Where a load port's purge nozzle presses against the floor of a wafer pod, a replaceable seal must pass 5 to 20 l/min of nitrogen or dry air without a leak at the joint. It sits in a plastic socket that is 34.2 mm across at the pod's underside and 34.0 mm across 10 mm higher, where a fixed web with six 3 mm holes on an 8.8 mm circle closes it; a valve stem may hang 2.5 mm below that web. The nozzle's rim can land anywhere between 12 and 29 mm across, the seal must stay in its socket when the nozzle leaves, and it meets ultrapure water and drying at 70 C; with two in each pod, 40,000 are needed a year.

A nozzle never lands quite square, so the sealing face has to give way. I make the part a soft cup, pressed from FKM, which stands the washing and 70 C.

Its bottom is 2 mm thick and hangs free inside a wall of about 2 mm. The 8 mm of hollow above lets it bend up with the nozzle and clears the valve stem. The wall reaches the web, which takes the nozzle's push.

The bore is 10 mm. At 20 l/min the gas passes it at 333 cm3/s / 0.785 cm2 = 4.2 m/s. A 1 mm chamfer opens it toward the nozzle.

A ridge half way up the wall is 34.6 mm across in a socket of 34.1 mm. This squeeze of 0.25 mm a side holds the cup, and it can still be pulled out. The mould parts at the cup's open end, so no flash lies on the ridge or on the sealing face.

The model, in FreeCAD:

```python
"""Purge grommet. A soft cup: its bottom gives way to the port's nozzle and seals on it. A ridge, drawn free, grips the sleeve."""

import FreeCAD as App
import Part
from FreeCAD import Vector

WEB_Z = 10
GROMMET_D, GROMMET_BORE, GROMMET_T = 34, 10, 2


def turned(section):
    """A section (radius, z) revolved about z."""
    points = [Vector(x, 0, z) for x, z in section]
    face = Part.Face(Part.makePolygon(points + points[:1]))
    return face.revolve(Vector(0, 0, 0), Vector(0, 0, 1), 360)


r, bore = GROMMET_D / 2, GROMMET_BORE / 2

result = turned([(bore + 1, 0), (r, 0), (r, 4), (r + 0.3, 5), (r, 6), (r - 0.1, WEB_Z), (r - GROMMET_T, WEB_Z), (r - GROMMET_T - 0.2, GROMMET_T), (bore, GROMMET_T), (bore, 1)])
Part.show(result)
```
